Between a robot vacuum's blower and its removable dust bin, the air joint must hold 10 mbar and close again each time the bin is pushed home. The blower's inlet ends in a flat ring, 25.6 mm inside and 33 mm outside; the bin's wall, with a 24 mm port on the same axis, stops 2.2 mm in front of it. The bin arrives sideways, with a bevelled leading edge, and is drawn out by hand every few days. Dust is always present, and 300,000 seals are needed a year.

Because the bin slides across the joint, a stiff seal would drag or roll off its seat. Soft open-cell foam with a slippery skin yields to the bevel and lets the wall glide over it. The skin covers only the face, though, so air can seep through the cells from one cut edge to the other. At 10 mbar, foam with a permeability of 1e-10 m² when squeezed would pass about 0.4 l/s, a tenth of the 4 l/s that the blower moves at work. The sheet must therefore be a fine-celled gasket grade of 1e-11 m² or less, which passes about 0.04 l/s; ordinary upholstery or filter foam is too open.

The ring is 3 mm thick and fills a gap of 2.2 mm, so it is squeezed by 0.8 mm, or 27 %. That takes up moulding tolerances and play of the bin, yet needs little force. It is 26 mm inside and 32 mm outside: this keeps it on the flat ring with a small margin at both edges and leaves the 24 mm port open. A plain ring can be cut from sheet with a steel-rule die and glued down, and it has no right or wrong way round apart from its skin.

CAD program (CadQuery, mm):

```python
"""Blower seal."""

import cadquery as cq

BLOWER_SEAL = (32, 26, 3)
outer, inner, t = BLOWER_SEAL

result = cq.Workplane("XY").circle(outer / 2).circle(inner / 2).extrude(t)
```
